The front half of a robot's lower body needs a skin from z 64, above the bumper, to z 184, drawn from the floor midway between the wheels with the front at −y. Its outline is an end arc of 343 mm radius, sides at x ±218 and corners of 85 mm; a rear half meets it at y 0. It rests on four M4 standoffs at z 181, at (±72, −305) and (±185, −115), and slides on from the front. Tyres of 85 mm radius, centred at z 85, rise 7 mm and drop 10. On the right a brake lever's tip swings from (y −101, z 106) to (−92, 132) and must be reached by finger. A lidar housing 60 mm square comes up to z 183 at y −282, a camera bezel 53.3 × 79.3 mm sits at z 110, and two lights 120 × 22 mm at z 168 face 32 degrees off centre, each reaching 88 mm inward and 32 mm outward from that line. It takes knocks from feet. Yearly need: 400.

A skin 436 mm wide at 400 a year does not justify a large injection mould, so I thermoform it in ABS, trim it on a router and paint it. A hollow tool forms the outer face, which is the one people see. The sides get 1.5 degrees of draft to release, the top edge a 5 mm radius, and the wall is 3 mm.

The seam crosses the wheel arches at y 0, so only a 6 mm band above each arch shows it. Each arch has a radius of 93 mm. At full upward travel the tyre's top is 4 mm below the shell's top wall and, seen from the side, 1 mm inside the arch; a larger arch would thin the band. A 64 mm scallop in the right arch gives a finger room at the brake lever.

The top is open over the equipment, with a notch 72 mm wide that clears the lidar by 6 mm. Screw holes are 5.5 mm for M4, so the plastic can move with temperature.

CAD program (FreeCAD, mm):

```python
"""Front shell."""

import math
import FreeCAD as App
import Part
from FreeCAD import Vector

UP = Vector(0, 0, 1)
LEFT = Vector(1, 0, 0)
CLEAR = {3: 3.4, 4: 4.5, 5: 5.5, 6: 6.6, 8: 9}  # clearance holes
END_R, CORNER_R, SIDE_X = 343, 85, 218
WALL = 3
SHELL_Z, SHELL_TOP, SHELL_DRAFT, SHELL_EDGE = 64, 184, 1.5, 5
SEAM = 0.6
ARCH_R = 93  # wheel arches, clear of the tyres over the suspension's whole travel
SCALLOP_AT, SCALLOP_D = (-92, 116), 64  # in the front edge of the right arch, for a finger on the brake's release lever
HATCH_X, HATCH_Y, HATCH_R = 170, 290, 70  # opening in the shells' top
LIDAR_NOTCH = (72, 318)
LIGHT_ANGLE, LIGHT_Z, LIGHT_W, LIGHT_H = 32, 168, 318, 22
LIGHT_TIP, LIGHT_HEEL, LIGHT_END = -88, -54, 32
OVAL_Z = 110
OVAL_W = 50
OVAL_H = 76
OVAL_RIM = 1.5
END_STANDOFFS, SIDE_STANDOFFS = [(-72, -305), (72, -305)], [(-185, -115), (185, -115)]
SHELL_SCREWS = END_STANDOFFS + SIDE_STANDOFFS
TYRE_D = 170
AXLE_Z = TYRE_D / 2


def facing(shape, angle, distance, z):
    """Stands a shape drawn in XY upright, facing outwards at an angle from the front."""
    turn = App.Rotation(UP, angle) * App.Rotation(LEFT, 90)
    return shape.transformed(App.Placement(turn.multVec(Vector(0, z, distance)), turn).toMatrix())


def upright_edges(solid):
    return [e for e in solid.Edges if e.BoundBox.ZLength > 1]


def oval(w, h, depth):
    r, c = w / 2, (h - w) / 2
    outline = Part.Wire([
        Part.makeCircle(r, Vector(0, c, 0), UP, 0, 180),
        Part.makeLine(Vector(-r, c, 0), Vector(-r, -c, 0)),
        Part.makeCircle(r, Vector(0, -c, 0), UP, 180, 360),
        Part.makeLine(Vector(r, -c, 0), Vector(r, c, 0)),
    ])
    return Part.Face(outline).extrude(Vector(0, 0, depth))


def plan(z, inset=0):
    """The base's outline, so far inside the foot of the shell."""
    end_r, corner_r, side_x = END_R - inset, CORNER_R - inset, SIDE_X - inset
    x = SIDE_X - CORNER_R
    y = math.sqrt((END_R - CORNER_R) ** 2 - x ** 2)
    a = math.degrees(math.atan2(y, x))
    return Part.Wire([
        Part.makeCircle(corner_r, Vector(x, y, z), UP, 0, a),
        Part.makeCircle(end_r, Vector(0, 0, z), UP, a, 180 - a),
        Part.makeCircle(corner_r, Vector(-x, y, z), UP, 180 - a, 180),
        Part.makeLine(Vector(-side_x, y, z), Vector(-side_x, -y, z)),
        Part.makeCircle(corner_r, Vector(-x, -y, z), UP, 180, 180 + a),
        Part.makeCircle(end_r, Vector(0, 0, z), UP, 180 + a, 360 - a),
        Part.makeCircle(corner_r, Vector(x, -y, z), UP, 360 - a, 360),
        Part.makeLine(Vector(side_x, -y, z), Vector(side_x, y, z)),
    ])


def tub(z0, z1, inset, draft, edge):
    """A drafted body on the base's outline with a rounded top edge."""
    lean = (z1 - z0) * math.tan(math.radians(draft))
    body = Part.makeLoft([plan(z0, inset), plan(z1, inset + lean)], True, True)
    return body.makeFillet(edge, [e for e in body.Edges if e.CenterOfMass.z > z1 - 0.01])


def light_window():
    """A light's outline: square at its outer end, slanted at its inner one."""
    h = LIGHT_H / 2
    points = [Vector(LIGHT_TIP, h, 0), Vector(LIGHT_HEEL, -h, 0), Vector(LIGHT_END, -h, 0), Vector(LIGHT_END, h, 0)]
    window = Part.Face(Part.makePolygon(points + points[:1])).extrude(Vector(0, 0, 40))
    window = window.makeFillet(2.6, upright_edges(window))
    return facing(window, LIGHT_ANGLE, LIGHT_W, LIGHT_Z)


def hatch(notch):
    """The opening in a shell's top, with a notch for the lidar."""
    z = SHELL_TOP - 10
    opening = Part.makeBox(2 * HATCH_X, 2 * HATCH_Y, 20, Vector(-HATCH_X, -HATCH_Y, z))
    opening = opening.makeFillet(HATCH_R, upright_edges(opening))
    slot = Part.makeBox(notch[0], 2 * notch[1], 20, Vector(-notch[0] / 2, -notch[1], z))
    opening = opening.fuse(slot).removeSplitter()
    return opening.makeFillet(12, [e for e in upright_edges(opening) if abs(e.CenterOfMass.x) < notch[0] / 2 + 1])


def arch():
    reach = SIDE_X + 5
    return facing(oval(2 * ARCH_R, 4 * ARCH_R, 2 * reach), 90, -reach, AXLE_Z - ARCH_R)


def half_shell(notch):
    """What the two shells share, drawn at the front."""
    shell = tub(SHELL_Z, SHELL_TOP, 0, SHELL_DRAFT, SHELL_EDGE)
    shell = shell.cut(tub(SHELL_Z, SHELL_TOP - WALL, WALL, SHELL_DRAFT, SHELL_EDGE - WALL))
    shell = shell.cut(Part.makeBox(3 * END_R, 2 * END_R, 2 * SHELL_TOP, Vector(-1.5 * END_R, -SEAM / 2, 0)))
    shell = shell.cut(hatch(notch))
    shell = shell.cut(arch())
    shell = shell.cut(light_window())
    # the side with the finished light window, mirrored to the other side
    side = shell.cut(Part.makeBox(2 * END_R, 3 * END_R, 2 * SHELL_TOP, Vector(-2 * END_R, -2 * END_R, 0)))
    shell = side.fuse(side.mirror(Vector(0, 0, 0), LEFT)).removeSplitter()
    shell = shell.cut(Part.makeCylinder(SCALLOP_D / 2, SIDE_X + 5, Vector(-SIDE_X - 5, *SCALLOP_AT), LEFT))
    for x, y in SHELL_SCREWS:
        shell = shell.cut(Part.makeCylinder(CLEAR[5] / 2, 10, Vector(x, y, SHELL_TOP - 10)))
    return shell


def oval_hole():
    hole = oval(OVAL_W + 2 * OVAL_RIM + 0.8, OVAL_H + 2 * OVAL_RIM + 0.8, 30)
    return facing(hole, 0, END_R - 20, OVAL_Z)


result = half_shell(LIDAR_NOTCH).cut(oval_hole()).removeSplitter()
Part.show(result)
```
